In a drone's motor, two 6004 ball bearings sit on a 20 mm shaft, and a nut on the shaft's end clamps their inner rings. Something must keep these rings apart, so that the nut doesn't load the balls.

Measured from the lower ring's upper face, the upper ring begins at 11 mm. The inner rings are 27 mm across at their faces. Round the shaft, the fixed housing leaves a bore of 36 mm. Its two shoulders, between the bearings' outer rings, are 10.95 mm apart. The part turns with the shaft at up to 2,200 rpm, and rotor thrust adds 480 N. Damp air passes through the motor. Quantity: 720 a year.

The nut's force has to pass from one inner ring to the other and touch nothing else. A plain sleeve does that. Its length, 11 mm, comes from the bearings' places, and is 0.05 mm more than the distance between the housing's shoulders. If it were shorter than that distance, the nut could draw the inner rings together and load the balls, so the length is held to ±0.02 mm. Its ends must be square, or they would tilt the rings. So it is turned from hollow bar.

The outside is 26 mm: inside the rings' 27 mm faces, and 5 mm clear of the housing all round. The bore is 20.2 mm, which slides over the shaft and leaves the centring to the bearings.

Chamfers of 0.3 mm keep burrs off the ring faces and, with the rings' own chamfers, leave 160 mm² of contact. Even a clamping force of 10 kN would press with only 62 MPa, so strength doesn't choose the material. Stainless 303 cuts freely and needs no coating, which would change the length.

CAD program (CadQuery, mm):

```python
"""Bearing spacer."""

import cadquery as cq

EDGE = 0.3
BEARING_BORE = 20
BEARING_W = 12
BEARING_Z = (2, 25)


def sleeve(outside, bore, length, edge=0.0):
    ring = cq.Workplane("XY").circle(outside / 2).circle(bore / 2).extrude(length)
    if edge:
        ring = ring.edges("%CIRCLE").chamfer(edge)
    return ring


SPACER = (26, BEARING_BORE + 0.2, BEARING_Z[1] - BEARING_Z[0] - BEARING_W)

result = sleeve(*SPACER, EDGE)
```
